This is the last gear of a small robot's wheel drive, and it also turns the wheel. Work from the motor face of the gear case as z 0, outward along the axle.

It meshes with an acetal pinion: module 0.6, 13 teeth, 20°, profile shift +0.3, centre distance 19.5 mm, teeth from z 9.6 to 15.2. A neighbouring gear turns below z 9.6. The case leaves a radius of 16.8 mm. Inside, the axle runs in a plain bore of 8.02 mm or a little more, z 1.8 to 10; outside, in a sintered bush of 8 mm bore, z 15.6 to 23.6.

The wheel hub starts at z 24. Its socket is 8.02 mm round at the mouth with two flats 6.22 apart, narrows by 0.15 inward, ends at z 31.1, and is held by a 2.9 mm thread-forming screw on the axis that reaches 7.4 mm in.

Torque is 0.12 N m, 0.4 at peak, at 90 rpm. The tyre puts 7.5 N on the axle at z 28. Yearly need: 200,000.

A 19.5 mm centre distance with a 13-tooth pinion leaves 52 teeth, for 4:1. The pinion's +0.3 shift is answered with -0.3 here. PA6 runs well against the acetal pinion, and moulding gear and axle in one saves a joint that would have to carry 0.4 N m.

At peak the teeth take 0.4 / 0.0156 = 26 N. Over 4.8 mm of face that is about 22 MPa at the root.

The journals are 7.88 mm, 0.12 under the bush. They have no draft, so the mould is polished there to let them go. A 10 mm shoulder stops 0.2 mm short of the bush and takes side thrust.

A bore of 4.2 mm and slightly more hollows the axle up to z 22, which keeps its wall near 1.7 mm so that it cools evenly. Beyond it the axle has two flats 6 mm apart for the hub and a 2.3 mm pilot hole. A ring-shaped recess thins the gear's web to 2.4 mm.

The part in CadQuery (millimetres):

```python
"""Output gear."""

import math
import cadquery as cq

DRAFT = 0.6
PILOT = 2.3
CASE_H = 15.5
COARSE = 0.6
SHIFT = 0.3
BACKLASH = 0.12
OUTPUT_Z = 52
LAYERS = (3, 6.6, 10.2)  # where each gear's wheel begins
BUSH_D = 8
AXLE_FLATS = 6
AXLE_STEP = 24
AXLE_END = 31


def slope(height):
    """How far a drafted wall leans over this height."""
    return abs(height) * math.tan(math.radians(DRAFT))


def polar(r, angle):
    a = math.radians(angle)
    return r * math.cos(a), r * math.sin(a)


def revolved(corners):
    """A profile of (radius, z) about an upright axis."""
    return cq.Workplane("XZ").polyline(corners).close().revolve(360, (0, 0), (0, 1))


def teeth(module, count, shift=0.0):
    """Involute teeth of 20 degrees, one of them on +x."""
    pitch, angle = module * count / 2, math.radians(20)
    base, tip, root = pitch * math.cos(angle), pitch + module * (1 + shift), pitch - module * (1.25 - shift)
    thick = module * (math.pi / 2 + 2 * shift * math.tan(angle)) - BACKLASH / 2

    def half(r):
        a = math.acos(base / r)
        return math.degrees(thick / 2 / pitch + math.tan(angle) - angle - math.tan(a) + a)

    middle, step = (root + tip) / 2, 360 / count
    sketch = cq.Workplane("XY", origin=(0, 0, z)).moveTo(*polar(root, -half(root)))
    for k in range(count):
        mid = k * step
        if k:
            sketch = sketch.lineTo(*polar(root, mid - half(root)))
        sketch = (
            sketch.threePointArc(polar(middle, mid - half(middle)), polar(tip, mid - half(tip)))
            .lineTo(*polar(tip, mid + half(tip)))
            .threePointArc(polar(middle, mid + half(middle)), polar(root, mid + half(root)))
        )
    return sketch.close()


OUTPUT_W = 4.8

z, journal = LAYERS[2], (BUSH_D - 0.12) / 2

wheel = teeth(COARSE, OUTPUT_Z, -SHIFT).extrude(OUTPUT_W)
recess = revolved([(6, z + OUTPUT_W), (6.2, z + 2.4), (12.4, z + 2.4), (12.6, z + OUTPUT_W)])
axle = revolved([
    (0, z - 5),
    (journal - 0.3, z - 5),
    (journal, z - 4.7),
    (journal, z + OUTPUT_W),
    (5, z + OUTPUT_W),
    (5, CASE_H - 0.1),
    (journal, CASE_H - 0.1),
    (journal, AXLE_STEP),
    (0, AXLE_STEP),
])
flats = (
    cq.Workplane("XY", origin=(0, 0, AXLE_STEP))
    .circle((BUSH_D - 0.2) / 2)
    .extrude(AXLE_END - AXLE_STEP)
    .intersect(cq.Workplane("XY").box(2 * BUSH_D, AXLE_FLATS, 3 * AXLE_END))
)
bore = revolved([
    (0, z - 5),
    (4.2 / 2 + slope(AXLE_STEP - 2 - (z - 5)), z - 5),
    (4.2 / 2, AXLE_STEP - 2),
    (PILOT / 2, AXLE_STEP - 2),
    (PILOT / 2, AXLE_END),
    (0, AXLE_END),
])

result = wheel.cut(recess).union(axle).union(flats).cut(bore)
```
